The lift's reducer hangs shaft-down over a 30 mm aluminium base plate and needs a support. Datum: shaft axis, plate top; x points forward, y left. The reducer's face lies 50 mm up, with a 70 mm pilot and four M8 threads on a 100 mm circle at 45°. On the shaft sits a gear, 105 mm over its tips, with teeth 10 to 32 mm above the plate. It meshes with a large wheel centred at x −232, y 40, tip radius 187.5, between 11 and 31 mm high. Another 105 mm gear of the same height stands at x −65, y −126. A wall crosses at x 62. The mesh pushes sideways with up to 2.3 kN, and the reducer reacts with 108 N m about its axis. The mesh's centre distance must survive removal and refitting. 300 a year.

A bridge suits this: a 12 mm top under the reducer and two legs, 22 mm wide, with the gear between them. The gap of 116 mm leaves 5.5 each side of its tips. The legs start 20 mm behind the top's edge on the wheel side. At full length the left leg would have no clearance to the large wheel's tips, and the right leg would cut into the neighbouring gear, whose 52.5 mm tip radius would reach past a corner 51 mm away. I mill it from 6061 bar, 90 × 160 × 50, with the pilot bore and the foot's holes cut from below in one set-up, so the shaft stands true to its dowels. Four M8 threads, 18 deep, and two dowel holes in the legs' feet hold it and restore the centre distance. The reducer's screws go in from below; button heads leave 1.6 mm over the gear's teeth. Roots are rounded 2 mm.

The part in build123d (millimetres):

```python
"""Motor stand."""

import math
from build123d import *

def corners(x, y):
    return [(x, y), (-x, y), (-x, -y), (x, -y)]


def polar(radius, angle):
    return radius * math.cos(math.radians(angle)), radius * math.sin(math.radians(angle))


def bolt_circle(diameter, count, start=0):
    return [polar(diameter / 2, start + 360 * k / count) for k in range(count)]


def around(centres, points):
    return [(x + u, y + v) for x, y in centres for u, v in points]


def pair(x, y):
    return [(x, y), (-x, -y)]


PITCH = {3: 0.5, 4: 0.7, 5: 0.8, 6: 1, 8: 1.25, 10: 1.5, 12: 1.75}  # ISO 261 coarse
CLEAR = {3: 3.4, 4: 4.5, 5: 5.5, 6: 6.6, 8: 9, 10: 11}  # ISO 273 medium
DOWEL_SLIP = 8.1
FOOT_THREAD = 18
LENGTH = 1200
SEAT_ROOT = 2
STAND, STAND_TOP, STAND_GAP, STAND_RELIEF = (90, 160, 50), 12, 116, 20
STAND_SCREWS, STAND_DOWELS = (around([(STAND_RELIEF / 2, 0)], points) for points in (corners(23, 69), pair(0, 69)))
DOWEL_DEPTH = 10
LIFT_REDUCER = dict(size=90, stage=90, bevel=90, length=90, drop=41, face=115, pilot=70, circle=100, screw=8, shoulder=8, shaft=25, reach=31.5, key=(8, 7, 28), end=8)


def underside(z):
    """A face that looks down; its y runs against the piece's."""
    return Plane((0, 0, z), x_dir=(1, 0, 0), z_dir=(0, 0, -1))


def through(points, diameter, plane=Plane.XY):
    with Locations([plane * Pos(x, y) for x, y in points]):
        Hole(diameter / 2, LENGTH)


def blind(points, diameter, depth, plane):
    with Locations([plane * Pos(x, y) for x, y in points]):
        Cylinder(diameter / 2, depth, align=(Align.CENTER, Align.CENTER, Align.MAX), mode=Mode.SUBTRACT)


def tapped(points, size, depth, plane):
    """A blind thread, drilled three pitches deeper."""
    blind(points, size, depth, plane)
    blind(points, tap_drill(size), depth + 3 * PITCH[size], plane)


def tap_drill(size):
    return math.ceil(round(10 * (size - PITCH[size]), 6)) / 10


def block(length, width, low, high, at=(0, 0), mode=Mode.ADD):
    with Locations((*at, (low + high) / 2)):
        Box(length, width, high - low, mode=mode)


length, width, height = STAND
with BuildPart() as stand:
    block(length, width, 0, height)
    block(length, STAND_GAP, 0, height - STAND_TOP, mode=Mode.SUBTRACT)
    block(STAND_RELIEF, width, 0, height - STAND_TOP, at=((STAND_RELIEF - length) / 2, 0), mode=Mode.SUBTRACT)  # room for the large wheel and the neighbouring gear
    roots = stand.edges().filter_by_position(Axis.Z, height - STAND_TOP, height - STAND_TOP)
    fillet([e for e in roots if abs(e.center().X) < length / 2 - 1 and abs(e.center().Y) < width / 2 - 1], SEAT_ROOT)
    Hole(LIFT_REDUCER["pilot"] / 2)
    through(bolt_circle(LIFT_REDUCER["circle"], 4, 45), CLEAR[8])
    tapped(STAND_SCREWS, 8, FOOT_THREAD, underside(0))
    blind(STAND_DOWELS, DOWEL_SLIP, DOWEL_DEPTH, underside(0))

result = stand.part
```
